Design the moving catch that locks a small power supply to a 35 mm top-hat rail. Heights are from the rail's centre line, depths from the housing's back. The lower lip's edge is at about -17.5; its front face is 3 mm deep and it is 1 or 1.5 mm thick. The catch runs in a channel 10.3 mm wide and 4 mm deep, with side grooves 14.3 mm across, from 1.9 to 4 mm deep. Lugs cover the grooves from -17.75 to -23.75 and from -39 to -45, where the housing ends. A fixed post, 1.4 mm wide and 3 mm high, stands on the channel's floor from -34.5 to -37. On it sits a spring 3 mm across and 10.5 mm long, which pushes the catch up with 6.7 N, and with 13 N after 3 mm of travel. The catch must click on by hand, take up play, stay captive and be drawn down with a 3.5 mm screwdriver. Yearly need: 100,000.

Acetal slides well and bends without damage, so one injection moulding can be runner, catch and snap. The catch has a ramp of about 45° for clicking on and a flat that holds behind the lip. Below the flat, a 45° wedge is pressed on the lip's edge by the spring and takes up the play of both lip thicknesses.

A tab 14 mm wide stops against the housing's end when there is no rail. Two arms, 12 mm long and 1.5 mm thick, carry 0.8 mm barbs that snap past the lower lugs and end the stroke at 3 mm. They bend 0.65 mm on the way in, a strain of 1.5 x 1.5 x 0.65 / 12² = 1%.

The spring lies in a 3.3 mm pocket behind two ramped keepers that leave 2.6 mm. A groove through the head lets the post pass during assembly. The screwdriver's eye is 4.5 mm square.

The part in FreeCAD (millimetres):

```python
"""Rail slider."""

import FreeCAD as App
import Part
from FreeCAD import Vector

HEIGHT = 90
RECESS, RECESS_DEEP, RAIL_Y = 35.5, 4, -3  # the lips' front face lies at RAIL_Y; y = 0 is the housing's back, and depths run toward -y
TAB_W, TAB_L, TAB_R = 14, 2.5, 0.8
RAIL, CATCH_SLOT, CATCH_WEDGE, CATCH_REACH, CATCH_T, CATCH_LAND, STROKE = 35, 1.6, 1.7, 2.3, 2.7, 0.3, 3
STEM_W, WING_T, LUG_L, RUN = 10, 1.8, 6, 0.15
ARM_T, ARM_GAP, ARM_BARB, EYE_W, EYE_L = 1.5, 1, 0.8, 4.5, 4.5
SPRING_D = 3
SPRING_L = 10.5
SEAT_Z = -34.5
SEAT_W = 1.4
POCKET_Z = -38
SPRING_MOUTH, KEEPER_Y, KEEPER_Z, KEEPER_L = 2.6, -1.4, -30.5, 5
LUG_Z = LUG_L - HEIGHT / 2
SIDES = (1, -1)


def span(x0, x1, y0, y1, z0, z1):
    """A block between three pairs of coordinates."""
    corner = Vector(min(x0, x1), min(y0, y1), min(z0, z1))
    return Part.makeBox(abs(x1 - x0), abs(y1 - y0), abs(z1 - z0), corner)


def prism(points, direction):
    """A polygon, extruded."""
    return Part.Face(Part.makePolygon(points + points[:1])).extrude(direction)


def spring_room():
    """The slider's pockets, and the groove that passes the base's post."""
    root = SEAT_Z + SPRING_L
    pocket = span(-SPRING_D / 2 - RUN, SPRING_D / 2 + RUN, -RECESS_DEEP, 0, POCKET_Z, root)
    groove = span(-SEAT_W / 2 - RUN, SEAT_W / 2 + RUN, -RECESS_DEEP, SPRING_D + RUN - RECESS_DEEP, root, 0)
    x = (STEM_W - 2 * ARM_T - ARM_GAP) / 2
    cores = [span(s * x - ARM_GAP, s * x + ARM_GAP, -RECESS_DEEP, KEEPER_Y, root + ARM_GAP, -RECESS / 2 - ARM_GAP)
             for s in SIDES]  # cores out the head
    return pocket.multiFuse([groove] + cores)


top, end, front, back = -RECESS / 2, -HEIGHT / 2, RUN - RECESS_DEEP, 0
root, barb, pocket = SEAT_Z + SPRING_L, LUG_Z + STROKE, SPRING_D / 2 + RUN

# Stem and catch: a ramp to click on, a flat that holds, and a wedge that the spring presses on the rail's edge
nose, tip = RAIL_Y + CATCH_SLOT, CATCH_REACH - RAIL / 2
profile = [(front, end), (back, end), (back, top - LUG_L), (nose + CATCH_T, top), (nose + CATCH_LAND, tip),
           (nose, tip), (nose, top + CATCH_WEDGE), (nose - CATCH_WEDGE, top), (front, top)]
stem = prism([Vector(-STEM_W / 2, y, z) for y, z in profile], Vector(STEM_W, 0, 0))

# Tab, which stops against the base when there is no rail, and wings
tab = span(-TAB_W / 2, TAB_W / 2, front, back, end - TAB_L, end)
tab = tab.makeFillet(TAB_R, [e for e in tab.Edges
                             if e.Length > TAB_W - 0.01 and abs(e.CenterOfMass.z - (end - TAB_L)) < 0.01])
wings = [span(-TAB_W / 2, TAB_W / 2, front, front + WING_T, *ends) for ends in ((root, top), (end, LUG_Z + 1))]

# Two arms whose barbs snap past the lower lugs and end the stroke
edge = STEM_W / 2
hook = prism([Vector(edge, front, barb), Vector(edge + ARM_BARB, front, barb),
              Vector(edge + ARM_BARB, front, barb + CATCH_LAND), Vector(edge, front, barb + STROKE)],
             Vector(0, back - front, 0))
hooks = [hook, hook.mirror(Vector(0, 0, 0), Vector(1, 0, 0))]
slider = stem.multiFuse([tab] + wings + hooks).removeSplitter()

cuts = []
for s in SIDES:
    cuts.append(span(s * (edge - ARM_T - ARM_GAP), s * (edge - ARM_T), -RECESS_DEEP, 0, barb, root))
    cuts.append(span(s * (edge - ARM_T - ARM_GAP), s * edge, -RECESS_DEEP, 0, barb - ARM_GAP, barb))
cuts.append(span(-EYE_W / 2, EYE_W / 2, -RECESS_DEEP, 0, end - TAB_L / 2, end - TAB_L / 2 + EYE_L))
cuts.append(spring_room())
for tool in cuts:
    slider = slider.cut(tool)

# The spring snaps in past two ramped keepers in the middle of the pocket's thin walls
z = KEEPER_Z - KEEPER_L / 2
keeper = prism([Vector(pocket, KEEPER_Y, z), Vector(pocket, back, z),
                Vector(SPRING_MOUTH / 2, KEEPER_Y + CATCH_LAND, z), Vector(SPRING_MOUTH / 2, KEEPER_Y, z)],
               Vector(0, 0, KEEPER_L))
slider = slider.multiFuse([keeper, keeper.mirror(Vector(0, 0, 0), Vector(1, 0, 0))])

result = slider.removeSplitter()
Part.show(result)
```
